This housing carries the motor and two spur stages that turn a robot vacuum's floor brush. Places are (forward, up) from the brush's axis; depths run outboard from the housing's inner face. The output turns in a 19 × 5 mm ball bearing at depths −4.6 to 0.4; a 2.5 mm gear pin is at (7.9, 13.6), and the motor at (19, 32.9), with a 10 mm boss and M2.5 threads 16 mm apart, square to the line of axes. From depth 2.6 the gears sweep radii of 12, 16 and 7.4 mm. A cover meets it at depth 8, with 2.2 mm screws at (−12, 21.5), (28.5, 17) and (4.5, 42). Chassis bosses, 12.5 mm above the axis, have holes for 2.6 mm screws 39.5 ahead and 19.5 behind at depth 4.6, and 2.65 mm locating holes 45 ahead and 25 behind at depth 8. The floor is 18.5 mm below; stall torque is 0.28 N·m.

Three axes must keep their distances, and the brush must line up with its far bearing. One ABS moulding therefore holds bearing, pin and motor.

- The outline is three merged circles with radii of 14.3, 18.2 and 14.6 mm. With 1.6 mm walls it clears the two larger gears by about 0.6 mm, leaves room for the motor's screws, and stays 4.2 mm off the floor.
- The floor is 2 mm thick. A 23 mm boss reaches inboard round the bearing, which goes in from the gear side and stops on a lip.
- The pin's seat is 0.02 mm under size, for a press fit.
- A bar 2.5 mm thick forms both feet. Two pegs, 2.5 mm thick and 3 mm long, set the position, and the screws only clamp. The stall torque over 59 mm between the screws is 4.7 N at each.
- The screw slots are open outboard, so the core forms them and the mould needs no slide there. They are 2.9 mm wide, which leaves the screws 0.34 mm of play fore and aft, more than the pegs' 0.18 mm, so the pegs catch first; with slots of 2.7 mm it would be 0.13 mm, and the screws would catch first. They start at depth 3.1, 0.2 mm clear of the screws, while the pegs let the housing move only 0.09 mm that way.
- Three lugs, tied to the wall, take the cover's screws.

CAD program (build123d, mm):

```python
"""Roller gearbox, for the floor brush. From the brush's axis x runs backward and y down; z runs outboard from the inner face.

ROLLER_Y, ROLLER_Z, DRIVE_X, DRIVE_FEET, DRIVE_FOOT_Z and DRIVE_PEGS are places in the robot: x to its left, y backward, z up from the floor.
"""

from math import atan2, cos, degrees, hypot, radians, sin, tan
from build123d import *

CUT = Mode.SUBTRACT
SIDES = (1, -1)  # of the line of axes, for the motor's two screws
WALL = 2.5
DRAFT = 0.7
LEAST_DRAFT = 0.55
PILOT = {2.2: 1.7, 2.6: 2.0, 3: 2.3}  # cored holes for thread-forming screws
PASSAGE = {2: 2.3, 2.2: 2.5, 2.5: 2.8, 2.6: 2.9, 3: 3.3}  # clearance holes
ARM_WALL = 1.6
ROLLER_Y = 36.5
ROLLER_Z = 18.5
BULGE_R = 14.3
ROLLER_STAGES = [(0.6, 22, 52), (0.7, 12, 33)]  # 6.5 to 1
DRIVE_X, DRIVE_TILT = -90.9, 60  # inner face of the gearbox
DRIVE_FLOOR = 2
DRIVE_RIM = 8
DRIVE_BOSS = 5.4
DRIVE_BEARING_Z = -4.6
DRIVE_RS = [0, *[sum(m * (a + b) / 2 for m, a, b in ROLLER_STAGES[k:]) for k in (1, 0)]]
DRIVE_AXES = [(-r * cos(radians(DRIVE_TILT)), -r * sin(radians(DRIVE_TILT))) for r in DRIVE_RS]  # roller, cluster, motor
DRIVE_SCREWS = [(12, -21.5), (-28.5, -17), (-4.5, -42)]
DRIVE_FEET, DRIVE_FOOT_Z = [(-95.5, -3), (-95.5, 56)], 31
DRIVE_PEGS, DRIVE_PEG = [(DRIVE_X - DRIVE_RIM, y) for y in (-8.5, 61.5)], (2.5, 3)  # they set the gearbox in line with the roller
MOTOR_385 = dict(d=27.7, length=37.8, boss=10, boss_h=2, shaft=2.3, flat=1.8, flat_z=7.4, out=12, screws=8, thread=2.5)
BEARINGS = {"686": (6, 8.2, 13, 5), "684": (4, 5.6, 9, 4), "6800": (10, 12.9, 19, 5)}  # bore, inner ring, outside, width
CLUSTER_PIN = (2.5, 12)
PIN_PRESS = 0.02


def drafted(sketch, z0, z1, angle=DRAFT):
    """The sketch as it is at z0, carried to z1; it narrows on the way."""
    face = sketch.faces()[0]
    block = Solid.extrude(face.moved(Pos(0, 0, z0 - face.center().Z)), (0, 0, z1 - z0))
    walls = [f for f in block.faces() if abs(f.normal_at().Z) < 0.5]
    return block.draft(walls, Plane((0, 0, z0), z_dir=(0, 0, z1 - z0)), angle) if angle else block


def outline(points, radius=0):
    with BuildSketch() as sketch:
        with BuildLine():
            Polyline(*points, close=True)
        make_face()
        if radius:
            fillet(sketch.vertices(), radius)
    return sketch.sketch


def slab(xs, ys, z0, z1, radius=0, angle=DRAFT):
    """A drafted block between two x and two y."""
    return drafted(outline([(xs[0], ys[0]), (xs[1], ys[0]), (xs[1], ys[1]), (xs[0], ys[1])], radius), z0, z1, angle)


def post(spot, d, z0, z1, angle=DRAFT):
    """A drafted round boss or core, d across at z0."""
    plane, high = Plane((*spot, z0), z_dir=(0, 0, z1 - z0)), abs(z1 - z0)
    return Solid.make_cone(d / 2, d / 2 - high * tan(radians(angle)), high, plane) if angle else Solid.make_cylinder(d / 2, high, plane)


def pin(spot, d, z0, z1):
    return post(spot, d, z0, z1, 0)


def pilot(spot, screw, mouth, floor):
    """A deep cored hole for a thread-forming screw; it has its size where the screw ends."""
    return post(spot, PILOT[screw] + 0.1, mouth, floor, LEAST_DRAFT)


def oval(length, width):
    with BuildSketch() as sketch:
        SlotOverall(length, width)
    return sketch.sketch


def turned(points, spot=(0, 0)):
    """A profile of (r, z) revolved about an upright axis."""
    return Solid.revolve(Plane.XZ * outline(points).face(), 360, Axis.Z).moved(Pos(*spot))


def about(middle, width):
    return middle - width / 2, middle + width / 2


def grown(span, by):
    return span[0] - by, span[1] + by


O = (0, 0)


def ear(spot, toward, z0, z1, d=5.4):
    """A screw lug, tied to the wall that lies toward the other point."""
    turn = degrees(atan2(toward[1] - spot[1], toward[0] - spot[0]))
    return drafted(oval(d + 3, d), z0, z1).moved(Location((*spot, 0), turn) * Pos(1.5, 0))


def bearing_seat(name, z, mouth):
    """The bearing goes in from the side of the gears and stops on a lip at z, so that it can't work out."""
    r = BEARINGS[name][2] / 2
    return turned([(0, z - 2), (r - 1, z - 2), (r - 1, z), (r - 0.03, z), (r - 0.03, z + 2.9), (r + 0.06, mouth - 0.4), (r + 0.4, mouth), (0, mouth)])


DRIVE_OUTER = [BULGE_R, 18.2, 14.6]  # round roller, cluster and motor


def drive_plan(inset):
    with BuildSketch() as sketch:
        for spot, r in zip(DRIVE_AXES, DRIVE_OUTER):
            with Locations(spot):
                Circle(r - inset)
    return sketch.sketch


def drive_ears(z0, z1):
    return [ear(s, min(DRIVE_AXES[1:], key=lambda a: hypot(a[0] - s[0], a[1] - s[1])), z0, z1) for s in DRIVE_SCREWS]


ACROSS_DRIVE = (sin(radians(DRIVE_TILT)), -cos(radians(DRIVE_TILT)))
ROLLER_MOTOR_SCREWS = [tuple(a + s * MOTOR_385["screws"] * u for a, u in zip(DRIVE_AXES[2], ACROSS_DRIVE)) for s in SIDES]

foot = ROLLER_Z - DRIVE_FOOT_Z
with BuildPart() as case:
    add([drafted(drive_plan(0), DRIVE_RIM, 0), *drive_ears(DRIVE_RIM, 0), post(O, 23, 1, -DRIVE_BOSS)])
    add(slab((DRIVE_FEET[0][1] - ROLLER_Y - 4, DRIVE_FEET[1][1] - ROLLER_Y + 4), (foot - WALL, foot), DRIVE_RIM, 0, 0, LEAST_DRAFT))  # feet
    for _, y in DRIVE_PEGS:
        add([slab(about(y - ROLLER_Y, DRIVE_PEG[0] + 1.6), (foot - WALL, foot), DRIVE_RIM, z, 0, LEAST_DRAFT) for z in (0, DRIVE_RIM + 2.1)])
        add(Solid.make_cone(DRIVE_PEG[0] / 2, DRIVE_PEG[0] / 2 - 0.1, DRIVE_PEG[1] + 0.5, Plane((y - ROLLER_Y, foot - 0.5, DRIVE_RIM), z_dir=(0, 1, 0))))
    add(drafted(drive_plan(ARM_WALL), DRIVE_RIM, DRIVE_FLOOR), mode=CUT)
    add(pin(DRIVE_AXES[1], 6, DRIVE_FLOOR + 0.4, -1.4))
    add(bearing_seat("6800", DRIVE_BEARING_Z, DRIVE_FLOOR), mode=CUT)
    add([pin(DRIVE_AXES[2], MOTOR_385["boss"] + 0.1, -1, 3), *[pin(s, PASSAGE[2.5], -1, 3) for s in ROLLER_MOTOR_SCREWS]], mode=CUT)
    add([pin(DRIVE_AXES[1], CLUSTER_PIN[0] - PIN_PRESS, 0, DRIVE_RIM), *[pilot(s, 2.2, DRIVE_RIM, -1) for s in DRIVE_SCREWS]], mode=CUT)
    add([slab(about(y - ROLLER_Y, PASSAGE[2.6]), grown((foot - WALL, foot), 0.5), DRIVE_X - x - 1.5, DRIVE_RIM + 1, 0, -DRAFT) for x, y in DRIVE_FEET], mode=CUT)  # open slots need no slide; they have more play than the pegs

result = case.part
```
